The video module of a small drone gives off 1.5 W in a plastic hull. This part must carry that heat into the air that enters through vents below, with the module at most 45 K warmer than the air.

Positions are x from the centre, y toward the tail, z from the ground.
- Module: 20 wide, y = 4 to 30, taped on from below at z = 15.1.
- Its plugs go on from above, ahead of y = 2.
- Three hull bosses end at z = 15.1, at (±13.2, 7) and (0, 45), for 1.4 mm screws with heads 1.15 high.
- Four taller posts, 4 mm thick, stand at (±14.3, 0.5) and (±14.3, 41).
- The main board, 35 wide, has its underside at z = 17.3, with solder joints from y = 49.5 back.
- Hull ribs leave x = ±22.4.
- 50,000 a year.

With still air taking roughly 10 W/m²K, 1.5 W and 45 K call for at least 33 cm² of surface. A flat plate of 43.5 × 45.3 mm has 39 cm² over both faces, with the module's own underside standing in for the area that it covers. That would give about 38 K without fins, if air reached both faces freely. But the main board lies 1.6 mm above the plate, and in so thin a gap the air hardly moves. Without the area under the board 23 cm² remain, which give about 65 K.

So in still air the plate alone misses the 45 K by about 20 K, and needs driven air. The hull's designer is asked for a small blower, 15 mm square and 3 mm high, on the hull's floor behind the rear screw's boss. It takes in fresh air through vents of its own and blows it forward under the plate at 1.5 m/s. The present vents under the plate must then be closed, or most of the stream would leave through them before it has passed the module. The main board's designer is asked for its 5 V supply.

Such a stream takes about 22 W/m²K, which leaves the plate 30 K warmer than the stream. Through the 1 cm² that is free under the plate flow 0.15 litres a second, which 1.5 W warm by 8 K. Together that makes about 38 K. At 1 m/s it would be 36 and 13 K, which is too much. Without the blower the need isn't met. This is to be tested in the closed hull, with the module at its full 1.5 W. The blower belongs to the hull, so the model below holds only the plate.

It is blanked from 0.6 mm aluminium 5052, holes and outline in one stroke, then tumbled to take off the burr. At that thickness 1.6 mm remains under the main board, enough for the screw heads.

The plate starts at y = 3.2, behind the module's plugs and the front posts, which reach y = 2.5, and ends at 48.5, short of the solder joints. Three 1.6 mm holes take the screws. Two 5 mm holes let the rear posts through with half a millimetre to spare all round. The corners have a 2 mm radius.

The model, in build123d:

```python
"""Heat spreader. Its underside is drawn on z = 0, and lies 15.1 above the ground in the drone; x and y are the drone's."""

from build123d import *

SMALL_CLEAR = 1.6
RIGHT, LEFT = 1, -1
SIDES = (RIGHT, LEFT)
TRAY_SCREWS = [(14.3, 0.5), (14.3, 41)]
SPREADER_T = 0.6
SPREADER_R = 2
SPREADER = (43.5, 3.2, 48.5)
SPREADER_SCREWS, SPREADER_HOLE = [(-13.2, 7), (13.2, 7), (0, 45)], 5  # the hole's diameter, for the two rear posts


def pairs(*points):
    """The points, and their mirror images across x = 0."""
    return [(side * p[0], *p[1:]) for p in points for side in SIDES]


with BuildPart() as plate:
    with BuildSketch():
        with Locations((0, (SPREADER[1] + SPREADER[2]) / 2)):
            RectangleRounded(SPREADER[0], SPREADER[2] - SPREADER[1], SPREADER_R)
        with Locations(*SPREADER_SCREWS):
            Circle(SMALL_CLEAR / 2, mode=Mode.SUBTRACT)
        with Locations(*pairs(TRAY_SCREWS[1])):
            Circle(SPREADER_HOLE / 2, mode=Mode.SUBTRACT)
    extrude(amount=SPREADER_T)

result = plate.part
```
